A service opening in the back of a robot's white cabin needs a cover that lets a fan blow out and comes off with a hand tool. Heights are from the floor, depths from the robot's centre. The opening is 230 mm wide at its top, 478 mm up, with 20 mm corners, and 235 mm wide at its foot, where a tray's rim ends at 322 mm. The cabin's skin is curved by about 380 mm in plan, tightening to about 160 mm from 80 mm each side of the middle outward, and leans from 249 mm deep at the foot to 242 mm at the top. Inside, a metal wall at 215 mm has M4 threads 82 mm to each side, 338 and 452 mm up, and a 57 mm fan opening centred 400 mm up. Luggage bumps it; 2,000 a year.

The panel has to continue the cabin's surface, so it takes the same curve and lean, with a seam of 0.6 mm at the sides and top. Moulded ABS matches the white cabin and gives the slots and screw wells without further work. The wall is 3 mm.

The metal wall lies 19 to 25 mm inside the skin where the screws are. Four wells reach in to it and sink the M4 heads out of sight and out of reach of luggage. Because the wells stand on metal, a bump goes into the frame and not into the panel's thin edge.

For the fan I cut nine level slots of 84 × 4 mm, 8 mm apart and centred on it. Together they open about 3,000 mm², against 2,550 mm² for the fan's mouth, so the panel doesn't choke it. At 4 mm they keep fingers out. But the slats between them are 4 mm high, 3 mm thick and 80 mm long between their ends, and on their own they are too weak for luggage: a suitcase's corner on the middle of one would bring the ABS to about 40 MPa, its yield, at only 24 N. So two upright ribs 1.8 mm thick run behind the slats, 14 mm to each side of the middle, and stand on the metal wall above and below the fan's mouth. They cut the free length to 28 mm, which raises that load to about 70 N on each slat, and leave about 2,860 mm² open, still more than the fan's mouth. A push of 250 N over a 30 mm circle, which the trade asks of electrical enclosures, lies on at least three slats and brings them to about 34 MPa. Slots, wells and ribs all point straight backward, so the tool opens in one direction without slides.

The model, in CadQuery:

```python
"""Back panel."""

import math
import cadquery as cq

WALL = 3
RIB = 1.8
DRAFT = 1
SEAM = 0.6
WELL_D = 9.5  # a well that takes an M4 button head
CLEAR = {2: 2.4, 3: 3.4, 4: 4.5, 5: 5.5, 6: 6.6}  # ISO 273 clearance holes
CABIN_PLAN = (250, 217, 400, 650, 160)
REAR_RADII = (430, 199)  # of the cabin's sides and corners at the top, where its back is rounder
CABIN_Z = 298
PAN_TOP = 322
PAN_SEAM = 1.5
LEAN = 1.65  # the cabin narrows upward by this angle
TOP_Z = 920
BACK_HALF, BACK_TOP, BACK_R = 115, 478, 20  # service panel
BACK_SCREWS = [(y, z) for y in (-82, 82) for z in (338, 452)]
FAN_WALL_X = 215
FAN_Z = 400


def tan(degrees):
    return math.tan(math.radians(degrees))


def polar(radius, degrees):
    return cq.Vector(radius * math.cos(math.radians(degrees)), radius * math.sin(math.radians(degrees)), 0)


def turned(rows):
    """Rows (radius, x), revolved about x."""
    return cq.Workplane("XY").polyline([(x, radius) for radius, x in rows]).close().revolve(360, (0, 0, 0), (1, 0, 0))


def well(depth, draft=DRAFT):
    """The outside of a screw well that stands on x = 0."""
    radius = (WELL_D + 4) / 2
    return turned([(0, 0), (radius, 0), (radius + depth * tan(draft), depth), (0, depth)])


def well_bore(depth, draft=DRAFT, hole=CLEAR[4]):
    return turned([(0, 0), (hole / 2, 0), (hole / 2 + WALL * tan(draft), WALL), (WELL_D / 2, WALL), (WELL_D / 2 + depth * tan(draft), depth + WALL), (0, depth + WALL)])


def plan_arcs(plan):
    """The eight tangent arcs of a rounded square with bulging sides: centre, radius, from and to."""
    half_l, half_w, end_r, side_r, corner_r = plan
    end, side = cq.Vector(half_l - end_r, 0, 0), cq.Vector(0, half_w - side_r, 0)
    across = side - end
    span, to_end, to_side = across.Length, end_r - corner_r, side_r - corner_r
    swing = math.degrees(math.acos((span**2 + to_end**2 - to_side**2) / (2 * span * to_end)))
    first = math.degrees(math.atan2(across.y, across.x)) + swing
    corner = end + polar(to_end, first)
    second = math.degrees(math.atan2(corner.y - side.y, corner.x - side.x))
    arcs = [(end, end_r, -first, first), (corner, corner_r, first, second), (side, side_r, second, 180 - second), (cq.Vector(-corner.x, corner.y, 0), corner_r, 180 - second, 180 - first)]
    return arcs + [(centre * -1, radius, start + 180, stop + 180) for centre, radius, start, stop in arcs]


def arc_wire(arcs, offset):
    return cq.Wire.assembleEdges([cq.Edge.makeCircle(radius + offset, centre, cq.Vector(0, 0, 1), start, stop) for centre, radius, start, stop in arcs])


def lean(z):
    return -(z - CABIN_Z) * tan(LEAN)


def cabin_section(z, offset):
    """The cabin's plan at a height."""
    arcs, share = plan_arcs(CABIN_PLAN), (z - PAN_TOP) / (TOP_Z - PAN_TOP)
    side_r, corner_r = (low + (high - low) * share for low, high in zip(CABIN_PLAN[3:], REAR_RADII))
    first, second = arcs[1][2:]
    side = cq.Vector(0, CABIN_PLAN[1] - side_r, 0)
    corner = side + polar(side_r - corner_r, second)
    end = cq.Vector(corner.x - corner.y / tan(first), 0, 0)
    right = [(corner, corner_r, first, second), (side, side_r, second, 90), (*arcs[2][:2], 90, 180 - second), arcs[3]]
    left = [(cq.Vector(centre.x, -centre.y, 0), radius, 360 - stop, 360 - start) for centre, radius, start, stop in right[::-1]]
    wire = arc_wire([(end, corner_r + (corner - end).Length, -first, first), *right, arcs[4], *left], lean(z) + offset)
    return wire.moved(cq.Location(cq.Vector(0, 0, z)))


def cabin_skin(inset=0):
    """The cabin's tapering body."""
    low, high = PAN_TOP + PAN_SEAM - inset, TOP_Z + 20
    return cq.Workplane(obj=cq.Solid.makeLoft([cabin_section(z, -inset) for z in (low, (low + high) / 2, high)]))


def back_notch(gap=0):
    return (
        cq.Workplane("YZ", origin=(180, 0, 0))
        .polyline([(-BACK_HALF - 3 + gap, CABIN_Z), (BACK_HALF + 3 - gap, CABIN_Z), (BACK_HALF - gap, BACK_TOP - gap), (-BACK_HALF + gap, BACK_TOP - gap)])
        .close()
        .extrude(90)
        .edges("|X and >Z")
        .fillet(BACK_R)
    )


mid_skin = cabin_skin(WALL / 2)

panel = cabin_skin().intersect(back_notch(SEAM)).cut(cabin_skin(WALL))
for y, z in BACK_SCREWS:
    panel = panel.union(well(35).translate((FAN_WALL_X, y, z)).intersect(mid_skin))
    panel = panel.cut(well_bore(40).translate((FAN_WALL_X, y, z)))

# the fan's outlet
outlet = cq.Workplane("YZ", origin=(FAN_WALL_X, 0, FAN_Z)).rarray(1, 8, 1, 9).slot2D(84, 4).extrude(50)
panel = panel.cut(outlet)

# ribs back the slats against luggage, and stand on the metal wall above and below the fan's mouth
for y in (-14, 14):
    rib = cq.Workplane("ZY", origin=(FAN_WALL_X + 32, y, FAN_Z)).rect(80, RIB).extrude(32, taper=0.55)
    panel = panel.union(rib.intersect(mid_skin))

result = panel
```
